- Large half of a compound gear in a servo; 30,000 a year. Datum: the underside of its teeth, on its own axis.
- Driven by a steel pinion: 12 teeth, module 0.3, 20°, profile shift +0.4, axis 9.0 mm away, teeth from −0.3 to 1.8 mm. Torque on this wheel 0.19 N·m at stall, reversing.
- Carries a steel pinion on the same axis: 10 teeth, module 0.4, 20°, profile shift +0.4, cut down to 4.4 mm across over its lowest 1.7 mm, which starts at 4.4 mm. That pinion runs on the pin.
- Fixed parts on the axis: a hood 6.7 mm across up to 1.3 mm, then a boss 4.4 mm across up to 4.3 mm.
- Another gear, 5.9 mm across, turns 9.0 mm away from 1.9 mm upward; a larger one passes overhead at 6.5 mm.
- Greased.

Its teeth must run low, round a fixed hood, while its pinion sits high above it. That makes the wheel a top hat.

The axis distance gives 48 teeth, shifted by −0.4. They carry 190 / 7.2 = 26 N on a 1.5 mm face, which allows 7075 aluminium with a hard-anodised skin. The blank is turned, hollowed from below, broached and hobbed.

The hat is 9.6 mm across, 1.2 mm clear of the neighbouring gear, and 6.1 mm high, 0.4 mm under the one overhead. Its 7.2 mm bore clears the hood by 0.25 mm and leaves a 1.2 mm wall.

The 1.7 mm roof has a toothed hole. It grips the tips of the pinion's shortened teeth by 0.015 mm on the diameter, while their flanks carry the torque. The hole stays clear of the pinion's roots and is countersunk above, where the pinion enters.

The model, in CadQuery:

```python
"""Second wheel. A top hat that reaches down over the pinion hood."""

import math
import cadquery as cq

SIDES = (-1, 1)
LEAD_IN = 0.3


class Gear:
    def __init__(self, module, teeth, shift, backlash=0.02):
        self.module = module
        self.teeth = teeth
        self.shift = shift
        self.backlash = backlash

    @property
    def pitch_r(self):
        return self.module * self.teeth / 2

    @property
    def tip_r(self):
        return self.pitch_r + self.module * (1 + self.shift)

    @property
    def root_r(self):
        return self.pitch_r - self.module * (1.25 - self.shift)


WHEEL_2 = Gear(0.3, 48, -0.4, 0.04)
PINION_2 = Gear(0.4, 10, 0.4)
PRESSURE_ANGLE = 20
WHEEL_2_T = 1.5
HAT_D, HAT_BORE, HAT_H, HAT_ROOF = 9.6, 7.2, 6.1, 1.7
STUB_2_D = 4.4
STUB_GRIP = 0.015  # interference on that diameter; the flanks fit size for size and carry the torque
STUB_RELIEF = 0.5  # in modules: the wheel's inner teeth end this far over the pinion's root, clear of the hobbed fillet


def polar(radius, degrees):
    return radius * math.cos(math.radians(degrees)), radius * math.sin(math.radians(degrees))


def flank_angle(gear, r):
    """Half the angle, in degrees, that an involute tooth takes up at radius r."""
    alpha = math.radians(PRESSURE_ANGLE)
    at_r = math.acos(min(1, gear.pitch_r * math.cos(alpha) / r))
    thickness = gear.module * (math.pi / 2 + 2 * gear.shift * math.tan(alpha)) - gear.backlash
    return math.degrees(thickness / 2 / gear.pitch_r + math.tan(alpha) - alpha - math.tan(at_r) + at_r)


def teeth(gear, tip_r=None, root_r=None):
    """The outline of a spur gear, with a tooth on +x."""
    tip_r, root_r = tip_r or gear.tip_r, root_r or gear.root_r
    start_r = max(root_r, gear.pitch_r * math.cos(math.radians(PRESSURE_ANGLE)))
    radii = [start_r + (tip_r - start_r) * share for share in (0, 0.15, 0.4, 0.7, 1)]
    pitch, foot = 360 / gear.teeth, flank_angle(gear, root_r)
    outline = cq.Workplane("XY").moveTo(*polar(root_r, -foot))
    for middle in (k * pitch for k in range(gear.teeth)):
        rising, falling = ([polar(r, middle + i * flank_angle(gear, r)) for r in radii] for i in SIDES)
        if start_r > root_r:
            outline = outline.lineTo(*rising[0])
        outline = (
            outline.spline(rising[1:], includeCurrent=True)
            .threePointArc(polar(tip_r, middle), falling[-1])
            .spline(falling[-2::-1], includeCurrent=True)
        )
        if start_r > root_r:
            outline = outline.lineTo(*polar(root_r, middle + foot))
        outline = outline.threePointArc(polar(root_r, middle + pitch / 2), polar(root_r, middle + pitch - foot))
    return outline.close()


def stub_hole(pinion, stub_d):
    """The toothed hole in a wheel, which grips the tips of its pinion's shortened teeth and clears their roots."""
    return teeth(pinion, (stub_d - STUB_GRIP) / 2, pinion.root_r + STUB_RELIEF * pinion.module)


def stub_seat(pinion, stub_d, depth, mouth):
    """The toothed hole with its countersink, from the height of mouth downward."""
    countersink = cq.Solid.makeCone(pinion.root_r, pinion.root_r + LEAD_IN, LEAD_IN, pnt=cq.Vector(0, 0, -LEAD_IN))
    return (
        stub_hole(pinion, stub_d)
        .extrude(-depth)
        .union(cq.Workplane(obj=countersink))
        .translate((0, 0, mouth))
    )


wheel = (
    teeth(WHEEL_2)
    .extrude(WHEEL_2_T)
    .union(cq.Workplane("XY").circle(HAT_D / 2).extrude(HAT_H))
    .faces(">Z")
    .edges()
    .chamfer(LEAD_IN)
    .cut(cq.Workplane("XY").circle(HAT_BORE / 2).extrude(HAT_H - HAT_ROOF))
    .cut(stub_seat(PINION_2, STUB_2_D, HAT_H, HAT_H))
)

result = wheel
```
